Inside the drone's nose we need one tray for the electronics and the forward radar. It hangs under the front crossbeam. Measure across from the centreline and forward from the row of four M4 bosses in that beam, at ±92 and ±122 mm.

On top go eight M3 rubber dampers: at ±110, 16 and 59 forward, and at ±7.5 and ±62.5, 41 forward. The nose's lower cover hangs underneath on 2.9 mm screws, put in from above at ±124, 16 and 44 forward. The radar has a back of 72 × 36 mm and two M3 threads 44 mm apart; it must look straight ahead, with its centre 20 mm above the tray's underside.

The cover's cheeks limit the room: their inner faces run from (±56, 114) to (±131, 74). Everything carried comes to about 1 kg, in landings of 3 g. 2,000 a year.

Everything sits on one level except the radar, which needs an upright face. A flat sheet with a single bend gives both. I use 2 mm 5052-H32, which bends cleanly at an inner radius of 2 mm and doesn't rust.

The floor is 262 mm wide, enough to reach past the outer screws at ±124 mm. A square front corner would touch the covers, so each is cut back on a slant from (±131, 54) to (±102, 74). In front, a tongue 72 mm wide, the radar's own width, turns up into a flange 34 mm high. Its front face stands 82 mm forward of the bosses, and two 3.4 mm holes take the radar.

The beam's screws get 4.5 mm holes, for some play against a casting. The dampers and cover screws get 3.2 mm. All of the holes and the outline are cut by laser in one pass, so 2,000 a year needs no press tool.

The model, in CadQuery:

```python
"""Nose carrier: x runs across from the centreline, -y forward, z up from the tray's underside. The beam's row of bosses lies at y = 16."""

import math
import cadquery as cq

ROOT_Y, BEAM_Y = -164, 36
CROSS_W = 44
CROSS_BOSSES = (92, 122)
CHIN_SCREWS = [(124, -164), (124, -192)]
CARRIER_T, CARRIER_BEND_R, CARRIER_FLANGE_W, CARRIER_FLANGE_H, CARRIER_NECK = 2, 2, 72, 34, 4
CARRIER = [(131, 24), (131, -38), (102, -58)]
RADAR_SCREW_X = 22
RADAR_Z = 20
HUB_Y = -25
MODULE_X = 35
MODULE_SCREW_X = 27.5
HUB_SCREWS = [(x, y) for x in (-110, 110) for y in (-18, 25)]


def both_sides(points):
    """A left half's points, and their mirror images."""
    return [*points, *((-x, *rest) for x, *rest in reversed(points))]


def wall_y(way):
    """The crossbeam's face on the +y side (1) or on the -y side (-1)."""
    return BEAM_Y + way * CROSS_W / 2


MODULE_SCREWS = [(way * MODULE_X + dx, 0) for way in (1, -1) for dx in (-MODULE_SCREW_X, MODULE_SCREW_X)]
POSTS = [(x, HUB_Y + y) for x, y in HUB_SCREWS + MODULE_SCREWS]
RADAR_SCREWS = both_sides([(RADAR_SCREW_X, RADAR_Z)])
cross_bosses = both_sides([(x, wall_y(-1) + 2) for x in CROSS_BOSSES])
chin_screws = both_sides([(x, y - ROOT_Y) for x, y in CHIN_SCREWS])

neck_y = CARRIER[-1][1]
y, r, half = neck_y - CARRIER_NECK, CARRIER_BEND_R + CARRIER_T, CARRIER_FLANGE_W / 2
diagonal = math.sqrt(0.5)

# The floor, with a tongue that runs on to the bend
floor = (
    cq.Workplane("XY")
    .polyline(both_sides([*CARRIER, (half, neck_y), (half, y)]))
    .close()
    .extrude(CARRIER_T)
)

# the radar's flange
flange = (
    cq.Workplane("YZ")
    .moveTo(y, 0)
    .threePointArc((y - r * diagonal, r - r * diagonal), (y - r, r))
    .lineTo(y - r, CARRIER_FLANGE_H)
    .lineTo(y - CARRIER_BEND_R, CARRIER_FLANGE_H)
    .lineTo(y - CARRIER_BEND_R, r)
    .threePointArc((y - CARRIER_BEND_R * diagonal, r - CARRIER_BEND_R * diagonal), (y, CARRIER_T))
    .close()
    .extrude(half, both=True)
)

radar_holes = cq.Workplane("XZ", origin=(0, y, 0)).pushPoints(RADAR_SCREWS).circle(3.4 / 2).extrude(r)
boss_holes = cq.Workplane("XY").pushPoints(cross_bosses).circle(4.5 / 2).extrude(CARRIER_T)
small_holes = cq.Workplane("XY").pushPoints(POSTS + chin_screws).circle(3.2 / 2).extrude(CARRIER_T)

result = floor.union(flange).cut(radar_holes).cut(boss_holes).cut(small_holes)
```
